Four of these a year hold the tops of the wheel hubs on an off-road model car that also swims. Each joins two parallel pivots 83.1 mm apart, one on the axle and one on the hub; at both, a fork with a 4.2 mm gap clamps a bush 4.5 mm in diameter and 4.2 mm long, and the hub's fork has a floor 4 mm below the pivot, which reaches 2.5 mm toward the axle. The link swings from 9° below level to 15° above, in mud and water, and a hard landing on the bump stop pushes it lengthwise with 175 N.

A push of 175 N along a slim arm makes this a strut, so buckling sets its depth. I print it in PA12, which needs no tooling and stands water.

It is 3.9 mm thick, to swing freely in the 4.2 mm forks. With a modulus of 1,700 MPa and pinned ends, a depth of 7 mm buckles at π² × 1,700 × (3.9 × 7³ / 12) / 83.1² = 271 N. The tapers take a little off that. At 5 mm throughout it would be 99 N, and the link would fold.

At the hub, though, a link 7 mm deep would touch the fork's floor at 15°. The link therefore tapers over 20 mm to 5 mm at each eye. Sideways the forks hold its ends square; I estimate over 200 N there, to be tested.

The eyes are 7.2 mm across with 4.7 mm holes, so they turn on the clamped bushes and not on screw threads.

CAD program (CadQuery, mm):

```python
"""Upper link."""

import math
import cadquery as cq

DIFF_Z = 76
TYRE_D = 125
WHEEL_Z = TYRE_D / 2
JOINT_IN, JOINT_OUT = 24, 106  # only their difference counts here: the link's pivots lie 82 mm apart across the car
ARM_L = math.hypot(DIFF_Z - WHEEL_Z, JOINT_OUT - JOINT_IN)
PIVOT_D = 7.2
EYE_W = 3.9
LINK_NECK, LINK_BELLY, LINK_TAPER = 5, 7, 20  # the upper link is a strut: deep along its middle, slim where it swings in its forks
BUSH_EYE = 4.7


def mirrored(half):
    """An outline from its half at positive y."""
    return [*half, *[(x, -y) for x, y in reversed(half) if y]]


edge = [(0, LINK_NECK / 2), (LINK_TAPER, LINK_BELLY / 2), (ARM_L - LINK_TAPER, LINK_BELLY / 2), (ARM_L, LINK_NECK / 2)]
pivots = [(0, 0), (ARM_L, 0)]

link = cq.Workplane("XY").polyline(mirrored(edge)).close().extrude(EYE_W / 2, both=True)
link = link.union(cq.Workplane("XY").pushPoints(pivots).circle(PIVOT_D / 2).extrude(EYE_W / 2, both=True))
link = link.cut(cq.Workplane("XY").pushPoints(pivots).circle(BUSH_EYE / 2).extrude(EYE_W, both=True))

result = link
```
